Nitrogen in this can squeezes a bellows capsule and so drives a liquid slug out of it. The charge starts at 26 bar and must still be at 12 bar when 11 cm³ have left, through a 0.6 mm jet in about two seconds. The capsule is 22.5 mm across, takes up 15.6 cm³ when full and ends 55 mm above the can's seat, which is a stainless disc of 26 mm with a 23.9 mm pilot, 3 mm high; the joint there is permanent. At the far end, on the axis, sits a fill valve with an M8x1 thread, 6 mm long, an 11.5 mm sealing ring and a 12 mm hexagon. The whole cartridge is screwed into its manifold by turning the can, and neighbouring valves leave no room for a spanner at its side. Plan for 24 a year.

Gas volume sets the length. The slug leaves so fast that the gas cools as it expands. To fall from 26 to no less than 12 bar over 11 cm³ without any heat from the walls, the gas must start with 11/((26/12)^(1/1.4) − 1) = 14.9 cm³. A 24 mm bore, 71 mm deep, less the seat's pilot and the capsule, leaves 32.12 − 1.35 − 15.63 = 15.1 cm³. That is just enough, and the can must not be made shorter.

The wall is 1 mm and bears 2.6 × 12/1 = 31 MPa. Stainless 304 welds to the seat. The can is drilled, bored and turned from bar, which leaves the closed end in one piece with the wall.

That end is 7 mm thick, enough for the fill valve's 6 mm thread. Two 3 mm holes, 4 mm deep on an 18 mm circle, take a pin spanner from above and lie outside the valve's hexagon. A 2 mm chamfer breaks the outer edge. Overall length is 78 mm.

The part in CadQuery (millimetres):

```python
"""Cartridge can. Holds the nitrogen that squeezes the bellows: 26 bar at first, 12 bar when 11 cm3 have left. It is tightened with a pin spanner"""

from math import radians, tan
import cadquery as cq

CARTRIDGE_D = 26
CAN_L = 78
CAN_WALL = 1
CAN_END = 7
SPANNER_HOLES = 18
FILL_D = 8

CAN = [(0, CAN_L - CAN_END), (CARTRIDGE_D / 2 - CAN_WALL, CAN_L - CAN_END), (CARTRIDGE_D / 2 - CAN_WALL, 0), (CARTRIDGE_D / 2, 0),
       (CARTRIDGE_D / 2, CAN_L - 2), (CARTRIDGE_D / 2 - 2, CAN_L), (0, CAN_L)]


def drill(d, depth):
    """A drill with its point, standing in a face at the origin."""
    r = d / 2
    return (
        cq.Workplane("XZ")
        .polyline([(0, 0.5), (r, 0.5), (r, -depth), (0, -depth - r / tan(radians(59)))])
        .close()
        .revolve(360, (0, 0), (0, 1))
    )


can = cq.Workplane("XZ").polyline(CAN).close().revolve(360, (0, 0), (0, 1))
can = can.cut(cq.Workplane("XY", origin=(0, 0, CAN_L - CAN_END - 1)).circle(FILL_D / 2).extrude(CAN_END + 2))

spanner_drill = drill(3, 4)
for x in (SPANNER_HOLES / 2, -SPANNER_HOLES / 2):
    can = can.cut(spanner_drill.translate((x, 0, CAN_L)))

result = can
```
